- Closes the rear mouth of a drone's camera ball and carries two cameras on their roll motors.
- Datum: the ball's centre; aft and up are positive.
- Mouth: a round recess of 86.3 mm diameter from 37 to 39.5 mm aft.
- Two motors, 36 mm in diameter, face forward from 37 mm aft, at heights of +18 and −22 mm. Each has a 13 mm bore and four M2.5 threads on a 28 mm circle.
- A controller, 8 × 40 × 22 mm, must stand beside the cameras, 27 mm to one side. The cameras and their holders roll ±30° and sweep up to 21 mm to that side, but less than 19 mm at heights between −8 and +8 mm.
- Four 2.2 mm screws on a rectangle of 60 × 42 mm pass through from behind. At each, the part is clamped between a 7 mm post in the ball, which ends at 37 mm aft, and a 7.2 mm boss of the rear cover; the recess has no other shoulder. The rear cover's inside has a radius of 58 mm.
- Load: about 0.23 kg at 3 g, and 0.1 N·m from each motor. The cameras must not shake.
- 60 a year.

Strength is no issue: 0.23 kg at 3 g is 7 N. Stiffness is, because a plate that flexes moves the picture. The 86 mm disc is 2.5 mm thick, to fill the recess, and carries a grid of ribs behind it, 2 mm wide and 6 mm high. The ribs end at a radius of 34 mm, inside the rear cover, and run between the motor screws' heads.

Sintered PA12 takes ribs, pilots and fin in one piece without tooling.

A 12.8 mm pilot, 1.5 mm high, centres each motor by its bore. Four 2.9 mm holes take its screws from behind, so motors and cameras can be mounted on the bench and go into the ball as one unit.

A fin, 2 mm thick, 32 mm long and 16 mm high, stands forward beside the cameras, and the controller is stuck to its outer side. About 2 mm remains between the fin and a rolling camera's holder.

The part in FreeCAD (millimetres):

```python
"""Cradle. It closes the ball's mouth, and carries both roll motors and, on a fin, the controller."""

import math

import FreeCAD as App
import Part
from FreeCAD import Vector

BOND = 0.08  # glue between the fin and the controller
LEAD_IN = 0.5
SIDES = (1, -1)
CLEAR = {2: 2.4, 2.5: 2.9, 3: 3.4, 4: 4.5, 5: 5.5, 6: 6.6}  # clearance holes
THERMAL_Z = 18
ZOOM_Z = -22
GIMBAL_MOTOR, GIMBAL_BORE, GIMBAL_BOLTS, GIMBAL_WALL = (36, 12), 13, 28, 2.5
STATOR_PILOT = 1.5
CRADLE_Y = 37
CRADLE_D = 86
CRADLE_RIB, CRADLE_RIB_REACH = (2, 6), 34  # on the cradle's back
CONTROLLER, CONTROLLER_X = (8, 40, 22), -27
BACK_SCREWS = (60, 42)


def ring(d):
    """Four places on a bolt circle, at 45 degrees."""
    angles = [math.radians(45 + 90 * k) for k in range(4)]
    return [Vector(d / 2 * math.cos(a), 0, d / 2 * math.sin(a)) for a in angles]


def corners(size):
    return [Vector(a * size[0] / 2, 0, b * size[1] / 2) for a in SIDES for b in SIDES]


FORWARD, AFT = Vector(0, -1, 0), Vector(0, 1, 0)  # toward the nose, toward the tail
ROLL_MOTOR = Vector(0, CRADLE_Y, 0)  # about a camera's line of sight
SIGHTS = [Vector(0, 0, THERMAL_Z), Vector(0, 0, ZOOM_Z)]
BACK_Y = CRADLE_Y + GIMBAL_WALL  # where the ball ends and its rear cap begins
BACK_SEATS = [Vector(0, BACK_Y + 2.6, 0) + place for place in corners(BACK_SCREWS)]

cradle = Part.makeCylinder(CRADLE_D / 2, GIMBAL_WALL, Vector(0, CRADLE_Y, 0), AFT)
front_edges = [e for e in cradle.Edges if abs(e.CenterOfMass.y - CRADLE_Y) < 1e-3]
cradle = cradle.makeChamfer(LEAD_IN, front_edges)

width, height = CRADLE_RIB
pitch = GIMBAL_MOTOR[0] / 2 - 1
ribs = [
    Part.makeBox(width, height, CRADLE_D, Vector(x - width / 2, BACK_Y, -CRADLE_D / 2))
    for x in (-pitch, 0, pitch)
]
length = BACK_SCREWS[0] - 10
ribs += [
    Part.makeBox(length, height, width, Vector(-length / 2, BACK_Y, z - width / 2))
    for z in (THERMAL_Z, (THERMAL_Z + ZOOM_Z) / 2, ZOOM_Z)
]
reach = Part.makeCylinder(CRADLE_RIB_REACH, height)
reach.Placement = App.Placement(Vector(0, BACK_Y, 0), App.Rotation(Vector(1, 0, 0), -90))
ribs = ribs[0].multiFuse(ribs[1:]).removeSplitter().common(reach)

fin_y, fin_z = CONTROLLER[1] - 8, CONTROLLER[2] - 6
fin = Part.makeBox(
    2, fin_y, fin_z,
    Vector(CONTROLLER_X + CONTROLLER[0] / 2 + BOND, CRADLE_Y - fin_y, -fin_z / 2),
)
pilots = [
    Part.makeCylinder(GIMBAL_BORE / 2 - 0.1, STATOR_PILOT, sight + ROLL_MOTOR, FORWARD)
    for sight in SIGHTS
]
cradle = cradle.multiFuse([ribs, fin] + pilots).removeSplitter()

holes = [
    Part.makeCylinder(CLEAR[2.5] / 2, GIMBAL_WALL, sight + ROLL_MOTOR + place, AFT)
    for sight in SIGHTS
    for place in ring(GIMBAL_BOLTS)
]
holes += [
    Part.makeCylinder(CLEAR[2] / 2, 20, seat + FORWARD * 10, AFT)
    for seat in BACK_SEATS
]
cradle = cradle.cut(holes)

result = cradle.removeSplitter()
Part.show(result)
```
